Cylindrical pressure housings lie in half-round saddles inside a deep-sea vehicle. This is the upper half of the clamp. Measure from the housing's axis.

- Housing: 220 mm across, up to 60 kg, held at two places. At full depth it shrinks 0.6 mm in diameter and must stay held.
- The saddle is 40 mm thick. Its top face lies 2 mm below the axis, with M8 threads 124 mm to each side.
- The M8 screws are 70 mm long, with disc springs and washers 5.6 mm high, and need 15 mm of thread.
- Cables pass beyond 140 mm to each side.
- In four places of six, a foam block rests on this part at 150 mm above the axis and is tied to it by an M10 screw that reaches 22 mm in.
- Sea water; the crew removes it at sea.
- Twelve a year.

A clamp for a shrinking housing must be able to close further. This one starts 2 mm above the axis, so 4 mm stay open to the saddle, and the springs under the screws can follow the 0.6 mm.

It is milled from 40 mm 6061-T6 plate, as thick as the saddle, then drilled on edge and anodised. Twelve a year suit a milling program, not a casting pattern.

The screws sit on shoulders at 47 mm. From there a 70 mm screw with its springs reaches 15 mm into the saddle. The feet extend to 133 mm, clear of the cables. Above the shoulders the sides step in to 109 mm, which frees the screw heads; a 6.5 mm radius eases each inner corner, where the arch is thinnest.

The top is a flat 120 mm wide at 150 mm, the foam's seat. There the arch is 40 mm deep, enough for 30 mm of M10 thread without drilling into the bore.

The model, in build123d:

```python
"""Yoke."""

from build123d import *

CORE = 255
TUBE_D = 220
UPPER_Z = 105
SADDLE_T = 40
SADDLE_SPLIT = 2
YOKE_HALF = 133
YOKE_SCREW_Y = 124
YOKE_SHOULDER = 47
PITCHES = {3: 0.5, 4: 0.7, 5: 0.8, 6: 1, 8: 1.25, 10: 1.5, 12: 1.75, 16: 2, 20: 2.5}
CLEARANCE = {3: 3.4, 4: 4.5, 5: 5.5, 6: 6.6, 8: 9, 10: 11, 12: 13.5}
HANGING = (Align.CENTER, Align.CENTER, Align.MAX)
Y = Vector(0, 1, 0)


def facing(way, *points):
    """Places at these points whose Z points that way."""
    return [Plane(origin=p, z_dir=way).location for p in points]


def outline(*points, plane=Plane.XY):
    with BuildSketch(plane) as sketch:
        with BuildLine():
            Polyline(*points, close=True)
        make_face()
    return sketch.sketch


def holes(places, d, depth):
    if places:
        with Locations(*places):
            Cylinder(d / 2, depth, align=HANGING, mode=Mode.SUBTRACT)


def tapped(places, size, length, pitch=None):
    """Blind threads, drilled two pitches deeper."""
    pitch = pitch or PITCHES[size]
    holes(places, size, length)
    holes(places, round(size - pitch + 0.001, 1), length + 2 * pitch)


def yoke_holes(y):
    return facing(Y, (YOKE_SCREW_Y, y, 0), (-YOKE_SCREW_Y, y, 0))


YOKE_TOP = CORE - UPPER_Z

with BuildPart() as yoke:
    extrude(outline(*[(side * x, y) for side in (1, -1) for x, y in ((YOKE_HALF, SADDLE_SPLIT), (YOKE_HALF, YOKE_SHOULDER), (YOKE_HALF - 24, YOKE_SHOULDER), (YOKE_HALF - 24, 100), (60, YOKE_TOP))[::side]]),
            SADDLE_T / 2, both=True)
    fillet([e for e in yoke.edges().filter_by(Axis.Z) if abs(e.center().Y - YOKE_SHOULDER) < 1 and abs(e.center().X) < YOKE_HALF - 1], 6.5)
    holes([Pos(0, 0, SADDLE_T / 2)], TUBE_D, SADDLE_T)
    holes(yoke_holes(YOKE_SHOULDER), CLEARANCE[8], YOKE_SHOULDER)
    tapped(facing(Y, (0, YOKE_TOP, 0)), 10, 30)

result = yoke.part
```
